- Needed: the back wall of a lab instrument's base, 200 a year. It carries mains and data sockets and vents the bay under the deck. The whole instrument draws about 40 W.
- Datum: the base's front left corner, on the bench; the panel's outer face is at y = 408.
- The base is 540 wide. Left of x = 300 a deck lies with its underside at z = 103.5; to the right the wall ends level with a plate at z = 66.
- The floor's underside is at z = 20. M4 nuts sit in it at y = 398, x = 57, 190, 276, 307 and 483.
- Side walls have lips under the deck, at x = 0 to 22 and 278 to 300.
- One deck screw, M4, at (150, 398).
- C14 inlet: cut-out 27.5 x 47.5 at (55, 61), M3 screws 40 apart.
- 15-pin D-sub: 27 x 10 at (165, 77), screws 33.3 apart.
- Earth stud M4 at (16, 62).

This is a flat wall with many openings, so it is laser-cut from 1.21 mm steel, bent and powder coated. The earth point is masked, because paint would insulate it.

The outline steps from deck height down to z = 66. A 17 mm hem turns in under the floor, where five screws reach the nuts from below; 5 mm holes give M4 some play. The top flange runs from x = 24 to 276, so it stays 2 mm clear of the side walls' lips, and takes a clinch nut for the deck's screw. Relief cuts beside it free the bend.

The inlet's screws get clinch nuts too, as plugs are pulled there. Two groups of six upright slots, 40 x 3, give about 1,400 mm² for the warm air, and 3 mm keeps fingers out. They only help a little: all are at one height, so with the air inside 20 K above the room they pass 0.6 / 3 x 0.0014 m² x √(9.81 x 0.04 x 20 / 300) = 0.045 L/s, which carries about 1 W. Most of the heat leaves through the bay's deck, front, back and left side: some 0.21 m² of painted metal, at about 5.5 W/m²K, sheds 23 W at 20 K. That is enough, as only the power supply and the controller stand in the bay, and lose about 5 W each; the rest of the 40 W goes to motors, pump and valves outside it. Cut edges are broken by 0.3. The panel is too large to tumble, so that needs a brush deburrer before bending.

The part in CadQuery (millimetres):

```python
"""Rear panel."""

import cadquery as cq

THIN = 1.21
MEDIUM = 1.52
BED_T = 4.76
BEND_R = 1.5
SEAM = 0.2  # gap where two sheet edges meet
RELIEF = 1.5  # slot beside a flange that ends inside its blank
EDGE_BREAK = 0.3  # on cut edges that a hand meets
CLEAR = {3: 3.4, 4: 4.5, 5: 5.5, 6: 6.6, 10: 10.5}
CLINCH = {3: (4.2, 6.3, 1.5), 4: (5.4, 7.9, 2), 5: (6.4, 8.7, 2)}  # shank, body, height
BASE_W, BASE_D, DECK_W, DECK_Z = 540, 408, 300, 105
FLOOR_Z, STANDOFF_L = 20, 40
FLOOR_TOP = FLOOR_Z + THIN
DECK_UNDER = DECK_Z - MEDIUM
BED_Z = FLOOR_TOP + STANDOFF_L + BED_T
LIP = 22
HEM = 17
EDGE = 10  # cover screws from the edge
BACK_SCREW = (DECK_W / 2, BASE_D - EDGE)
REAR_HEM_SCREWS = [(x, BASE_D - EDGE) for x in (57, 190, DECK_W - HEM - 7, DECK_W + 7, 483)]
PANEL_EARTH_AT = (16, 62)
INLET_AT, INLET_CUT, INLET_PITCH = (55, 61), (27.5, 47.5), 40  # IEC 60320 C14
DSUB_AT, DSUB_CUT, DSUB_PITCH = (165, 77), (27, 10), 33.3  # DA-15
VENTS = [(x0 + 8 * k, 63) for x0 in (92, 210) for k in range(6)]
INLET_SCREWS = [(INLET_AT[0] + k * INLET_PITCH / 2, INLET_AT[1]) for k in (-1, 1)]
DSUB_SCREWS = [(DSUB_AT[0] + k * DSUB_PITCH / 2, DSUB_AT[1]) for k in (-1, 1)]

bend = BEND_R + THIN  # how far a bend reaches from the outer corner
skirt, inner, shoulder = FLOOR_Z - THIN, BASE_D - THIN, DECK_UNDER - bend - 1
back = cq.Workplane("XZ", origin=(0, BASE_D, 0))


def window(spot, w, h, r):
    return back.center(*spot).rect(w, h).extrude(THIN).edges("|Y").fillet(r)


def is_broken(edge):
    """True for a sheet's outline and openings on both skins, but not for bend lines or the holes for screws and clinch nuts."""
    c = edge.Center()
    on_bend_line = min(
        abs(c.y - (BASE_D - bend)), abs(c.z - (skirt + bend)), abs(c.z - (DECK_UNDER - bend))
    ) < 0.01
    through_sheet = abs(edge.Length() - THIN) < 0.001
    return not (edge.IsClosed() or on_bend_line or through_sheet)


# lower part of the panel, with the hem under the floor
lower = (
    cq.Workplane("YZ")
    .moveTo(BASE_D - HEM, skirt)
    .lineTo(BASE_D - bend, skirt)
    .tangentArcPoint((BASE_D, skirt + bend), relative=False)
    .lineTo(BASE_D, BED_Z)
    .lineTo(inner, BED_Z)
    .lineTo(inner, skirt + bend)
    .tangentArcPoint((BASE_D - bend, FLOOR_Z), relative=False)
    .lineTo(BASE_D - HEM, FLOOR_Z)
    .close()
    .extrude(BASE_W)
)

# upper part, cut back for the flange and its relief slots
upper = cq.Workplane(origin=(0, inner, BED_Z)).box(
    DECK_W, THIN, DECK_UNDER - SEAM - BED_Z, centered=False
)
relief = cq.Workplane(origin=(LIP + 2 - RELIEF, inner, shoulder)).box(
    DECK_W - 2 * (LIP + 2 - RELIEF), THIN, DECK_UNDER - shoulder, centered=False
)

# flange under the deck
flange = (
    cq.Workplane("YZ", origin=(LIP + 2, 0, 0))
    .moveTo(BASE_D, shoulder)
    .lineTo(BASE_D, DECK_UNDER - bend)
    .tangentArcPoint((BASE_D - bend, DECK_UNDER), relative=False)
    .lineTo(BASE_D - HEM, DECK_UNDER)
    .lineTo(BASE_D - HEM, DECK_UNDER - THIN)
    .lineTo(BASE_D - bend, DECK_UNDER - THIN)
    .tangentArcPoint((inner, DECK_UNDER - bend), relative=False)
    .lineTo(inner, shoulder)
    .close()
    .extrude(DECK_W - 2 * (LIP + 2))
)

part = lower.union(upper).cut(relief).union(flange)

# openings in the panel
part = part.cut(window(INLET_AT, *INLET_CUT, 1.5)).cut(window(DSUB_AT, *DSUB_CUT, 2))
part = part.copyWorkplane(back).pushPoints(VENTS).slot2D(40, 3, 90).cutBlind(THIN)
for spots, d in (
    (INLET_SCREWS, CLINCH[3][0]),
    (DSUB_SCREWS, CLEAR[3]),
    ([PANEL_EARTH_AT], 4),
):
    part = part.copyWorkplane(back).pushPoints(spots).circle(d / 2).cutBlind(THIN)

# screws in the flange and the hem
for z, spots, d in (
    (DECK_UNDER - THIN, [BACK_SCREW], CLINCH[4][0]),
    (skirt, REAR_HEM_SCREWS, CLEAR[4] + 0.5),
):
    part = (
        part.copyWorkplane(cq.Workplane(origin=(0, 0, z)))
        .pushPoints(spots)
        .circle(d / 2)
        .cutBlind(THIN)
    )

result = part.edges().filter(is_broken).chamfer(EDGE_BREAK)
```
